A vertical slide's housing travels beside a horizontal arm, and must carry the moving end of a hose loop on the arm's far side. Datum: the housing's foot at its screw axis; x right, y back, z up. The foot spans x -32 to 15, y ±45, with M4 threads at x -24 and 7, y ±32; leads drop out of it at x -8 to 15, y ±26. The arm fills x -129 to -35 down to z 5. A clamp, 92 × 26 mm, stands at z -99, with M4 screws at x -239.5 and -160.5, y -26. Its lines come from the front in a rolling bend, and leave to the right at y -3 to 60. Work passes below z -145. The load is 20 N at the clamp. 100 a year.

The guide has to pass under the arm, drop 99 mm and offer the hoses a smooth floor. One sheet with two bends does it, laser-cut from 4.8 mm 5052-H32, which takes the 8 mm inside radius and adds little moving weight.

Its top lies against the foot, so it clears the arm by 5 mm. The floor is 95 mm wide and runs from y -123 to 53. The front part lets the loop roll before it reaches the clamp; the corners there have 15 mm radii.

The upright web is only 72 mm wide, from y -80 to -8, so the lines can turn right behind it. An opening 52 mm wide lets the leads out of the foot.

At the housing's edge 20 N acts with a lever of 168 mm: 3.4 N m on 78 × 4.8 mm is 11 MPa. The piece is tumbled, because lines rub over its edges.

The model, in CadQuery:

```python
"""Hose guide. From the Z housing's foot it reaches under the arm and steps down; its floor bears the loop's lower run and moving clamp, and the lines leave behind its web.
The origin is on the screw's axis, 6 above the foot: the foot lies at z = -6 here."""

import cadquery as cq

BOTH = (-1, 1)
T15 = 1.52
T48 = 4.76
CLEAR = {3: 3.4, 4: 4.5, 5: 5.5, 6: 6.6, 8: 9}
ARM_AT = (1478, 110, 1300)
ARM_W = 40
Y_RAIL_Z = 52
TRAY_AT = (ARM_AT[0] - ARM_W - T15, ARM_AT[1], ARM_AT[2] - Y_RAIL_Z)
TRAY_W = 121
GRIP_SCREWS = [(-111, 0), (-32, 0)]
Z_AT = (1565, 548, 1204)
Z_BACK = -32
Z_FACE = 15
Z_CHANNEL = 52
Z_FOOT = -6
HOSE_GUIDE_SCREWS, HOSE_GUIDE_W, HOSE_Y = [(x, s * 32) for x in (-24, 7) for s in BOTH], 78, 53
CRADLE_Z, CRADLE_FRONT, CRADLE_GRIP_Y, CRADLE_WEB_Y = -105, -123, -26, (-80, -8)  # the hose guide's floor, on which the Y loop rolls


def bend_edges(*spots):
    """Selects the web's edges along y at the given (x, z)."""
    middle = (front + rear) / 2
    first, second = [cq.selectors.NearestToPointSelector((x, middle, z)) for x, z in spots]
    return first + second


web, half, (front, rear) = TRAY_AT[0] - Z_AT[0], HOSE_GUIDE_W / 2, CRADLE_WEB_Y
left, right = web - TRAY_W, web - 26

step = (
    cq.Workplane("XZ", origin=(0, front, 0))
    .polyline([
        (web + 26, Z_FOOT), (web, Z_FOOT), (web, CRADLE_Z), (right, CRADLE_Z),
        (right, CRADLE_Z - T48), (web + T48, CRADLE_Z - T48), (web + T48, Z_FOOT - T48), (web + 26, Z_FOOT - T48),
    ])
    .close()
    .extrude(front - rear)
    .edges(bend_edges((web + T48, Z_FOOT - T48), (web, CRADLE_Z))).fillet(8)
    .edges(bend_edges((web, Z_FOOT), (web + T48, CRADLE_Z - T48))).fillet(8 + T48)
)

# for the leads of the Z motor and sensor
window = cq.Workplane("XY").box(56, Z_CHANNEL, 4 * T48).edges("|Z").fillet(3).translate((Z_FACE, 0, Z_FOOT))

foot = (
    cq.Workplane("XY", origin=(0, 0, Z_FOOT))
    .polyline([(web + 26, front), (Z_BACK, -half), (Z_FACE, -half), (Z_FACE, half), (Z_BACK, half), (web + 26, rear)])
    .close()
    .extrude(-T48)
    .pushPoints(HOSE_GUIDE_SCREWS)
    .hole(CLEAR[4])
    .cut(window)
)

cradle = (
    cq.Workplane("XY", origin=(0, 0, CRADLE_Z))
    .moveTo((left + right) / 2, (CRADLE_FRONT + HOSE_Y) / 2)
    .rect(right - left, HOSE_Y - CRADLE_FRONT)
    .extrude(-T48)
    .edges("|Z and <Y").fillet(15)
    .edges("|Z and >X and >Y").fillet(8)
    .edges("|Z and <X and >Y").fillet(40)
    .pushPoints([(web + x, CRADLE_GRIP_Y + y) for x, y in GRIP_SCREWS])
    .hole(CLEAR[4])
)

result = step.union(foot).union(cradle)
```
